Two of these carry a screw press on its stand, 120 a year. Measure from the outer face of the cake-end legs, toward the drive.

The legs are 80 x 40 mm tubes, 80 along the bed, at 0 to 80 and 1,320 to 1,400, on centre lines 490 apart. Upright M10 studs hold the press at -372, -238, 110, 770 and 990, on lines 480 apart. Each stud runs in a 16 mm spacer tube that takes its clamping force through the rail. The tail wall's outer face is at -420 and the drive bracket's feet end at 1,465. A pan between the rails reaches 223 mm from the centre plane.

The press weighs about 560 kg, some 100 kg of it beyond the cake-end legs. A jam twists the bed with 2,500 N m, or 5.1 kN up on one rail and down on the other. Everything is hosed daily.

The rail has to overhang the legs at the cake end and take a jam between them. I use 304 tube, 80 x 40 x 3 mm, standing on edge. It is sawn to 1,955 mm, which covers -460 to 1,495.

If the three studs between the legs share the 5.1 kN, bending at the 770 stud is about 0.86 kN m. The weight adds 0.35 kN m. Through the holes the section modulus is about 9,500 mm³, so the stress is 127 MPa, against a yield of about 205.

Five 16.25 mm holes go through top and bottom in one drilling, a free fit for the spacer tubes. They sit 5 mm off the tube's middle, because the studs are 480 apart and the legs 490. At 40 mm wide, the rail stays 2 mm clear of the pan.

The model, in CadQuery:

```python
"""Bed rail, drawn on end: z runs toward the drive from the rail's cake end, which is at -460 from the legs' outer face.
Its 80 mm height lies along x, and y points to the middle of the press."""

import cadquery as cq

SIDES = (-1, 1)  # toward the cake end, toward the drive
WALL = 15
TUBE_W, TUBE_D, TUBE_WALL, TUBE_R = 80, 40, 3, 6
STAND_W = 530
BED_Y0 = -460
BED_Y1 = 1495
RAIL_X = (STAND_W - TUBE_D) / 2
TAIL_Y = -420
STRIP_X = 240
TAIL_FOOT_L = 200
TAIL_FOOT_PITCH = 134
BODY_STUD_Y = (110, 770, 990)
SLEEVE_HOLE = 16.25
TAIL_FOOT_Y = TAIL_Y + WALL + TAIL_FOOT_L / 2
STUD_Y = (*(TAIL_FOOT_Y + s * TAIL_FOOT_PITCH / 2 for s in SIDES), *BODY_STUD_Y)


def tube(length):
    bore = (
        cq.Workplane("XY")
        .rect(TUBE_W - 2 * TUBE_WALL, TUBE_D - 2 * TUBE_WALL)
        .extrude(length)
        .edges("|Z")
        .fillet(TUBE_R - TUBE_WALL)
    )
    return (
        cq.Workplane("XY")
        .rect(TUBE_W, TUBE_D)
        .extrude(length)
        .edges("|Z")
        .fillet(TUBE_R)
        .cut(bore)
    )


RAIL_HOLES = [(RAIL_X - STRIP_X, y - BED_Y0) for y in STUD_Y]

holes = (
    cq.Workplane("YZ")
    .pushPoints(RAIL_HOLES)
    .circle(SLEEVE_HOLE / 2)
    .extrude(TUBE_W, both=True)
)

rail = tube(BED_Y1 - BED_Y0).cut(holes)

result = rail
```
